Three wires leave a servo through a notch in its bottom cover, and mud and splashes must stay out. Needed: 3,000 a year.

Heights are from the servo's base:
- Notch: 5.2 mm wide, from 1.0 up to 5.2, open at the top until the case above closes it.
- Wall: 1.1 mm thick. Its outer 0.4 mm reaches 5.2; behind that a sealing ring crosses at 4.72.
- Inside the wall the room is 8.2 mm wide, the case comes down to 3.9, and the circuit board begins 0.95 mm behind it.
- Wires: three of Ø1.3 side by side at 1.35 mm pitch, axes at 2.25.
- Outside, the chassis leaves 0.8 mm.
- The wires are tugged in handling. They are threaded through before soldering.
- −20 to 60 °C air, grease nearby.

Rubber that is larger than its notch seals the notch and presses on the wires once the case closes, but doesn't seal between them; silicone does that. NBR is chosen because it stands grease.

The neck is 0.12 mm oversize at each side and below. Beside the outer wires it is 0.72 mm thick and is pressed to 0.60, a squeeze of 17%.

An outer flange, 0.5 mm thick and 6.2 wide, stays within the 0.8 mm that the chassis leaves. An inner lip of 0.6 mm stops 0.35 mm short of the board. Between them they hold the grommet against a pull either way. They don't hold the wires, which lie in holes of their own diameter and are gripped by friction alone, so with the grommet alone a tug would reach the solder. Once soldered, the wires are therefore bonded to the board's underside behind the grommet with neutral-cure silicone, filled in between and beside them but no lower than they lie, as the cover comes within 0.4 mm of them. Over the 2.5 mm of board before the solder it holds at least half of each wire's girth: 3 × 2.0 × 2.5 = 15 mm², which at about 1 MPa bears 15 N. The wires lie straight, as slack would bow them into the cover. Silicone gives more than copper, so the solder still takes a share of a tug, but it can bear that: a core of about Ø0.76 is held round its girth through 1.0 mm of board, over 2.4 mm², so even 10 N on one core alone puts only 10 / 2.4 = 4 MPa on solder that bears over 20 for a moment. The bond also keeps the wires from bending at the solder's edge, where strands break. Once cured, the bond is tried with a tug of 10 N and mustn't come loose from wires or board. The neck steps down to 4.72 behind the first 0.4 mm, so the sealing ring can cross it.

The three wire holes are joined into one opening, as only 0.05 mm of rubber would stand between them. This leaves a slit between each two wires, 0.65 mm high, 0.05 wide at its waist and 0.22 at its ends, right through the grommet. Pressed rubber doesn't fill it, so with rubber alone splashes would creep in along the wires, through 0.07 mm² at each slit. Before the cover goes on, the wires are therefore coated with the same silicone over the grommet's whole 2.2 mm, also between them, and the grommet is slid into place while it is wet. Silicone must show at both ends of each slit, and the lead is left still for two days while it cures. This coat and the bond to the board are put on at assembly, so the model doesn't show them. The part is moulded with the parting line at the flange's shoulder, and the small lip is stripped out of the lower half.

The model, in build123d:

```python
"""Grommet. Its flange lies on z = 0, its neck and lip go through the wall below; y is the height in the servo. The neck is stepped for the case ring."""

from build123d import *

LOW_SEAM = 5.2
STEP_INSET = 1.15
STEP_PLAY = 0.05
REBATE_INSET = 0.4
REBATE_DEPTH = 0.48
BOARD_Z = 2.9
BOARD_T = 1.0
WIRE_D, WIRE_PITCH, NOTCH_W = 1.3, 1.35, 5.2
LEAD_Z = BOARD_Z - WIRE_D / 2
GROMMET_FLANGE, GROMMET_L, GROMMET_LIP_L = 0.5, 0.5, 0.6
GROMMET_SQUEEZE = 0.12
FLOOR = 1.0
SPIGOT_Z = BOARD_Z + BOARD_T


def level(z):
    return Plane.XY.offset(z)


wall, neck_w, flange_w = STEP_INSET - STEP_PLAY, NOTCH_W + 2 * GROMMET_SQUEEZE, NOTCH_W + 2 * GROMMET_FLANGE
with BuildPart() as grommet:
    for width, low, high, start, length in ((flange_w, FLOOR - GROMMET_FLANGE, LOW_SEAM + GROMMET_SQUEEZE, 0, GROMMET_L),
                                            (neck_w, FLOOR - GROMMET_SQUEEZE, LOW_SEAM + GROMMET_SQUEEZE, 0, -REBATE_INSET),
                                            (neck_w, FLOOR - GROMMET_SQUEEZE, LOW_SEAM - REBATE_DEPTH, 0, -wall),
                                            (flange_w, FLOOR, SPIGOT_Z + GROMMET_SQUEEZE, -wall, -GROMMET_LIP_L)):
        with BuildSketch(level(start)), Locations((0, low)):
            Rectangle(width, high - low, align=(Align.CENTER, Align.MIN))
        extrude(amount=length)
    with BuildSketch(), Locations((0, LEAD_Z)):
        Rectangle(2 * WIRE_PITCH, WIRE_D / 2)  # joins the holes; silicone fills the slits between the wires at assembly
        with GridLocations(WIRE_PITCH, 0, 3, 1):
            Circle(WIRE_D / 2)
    extrude(amount=wall + GROMMET_LIP_L, both=True, mode=Mode.SUBTRACT)

result = grommet.part
```
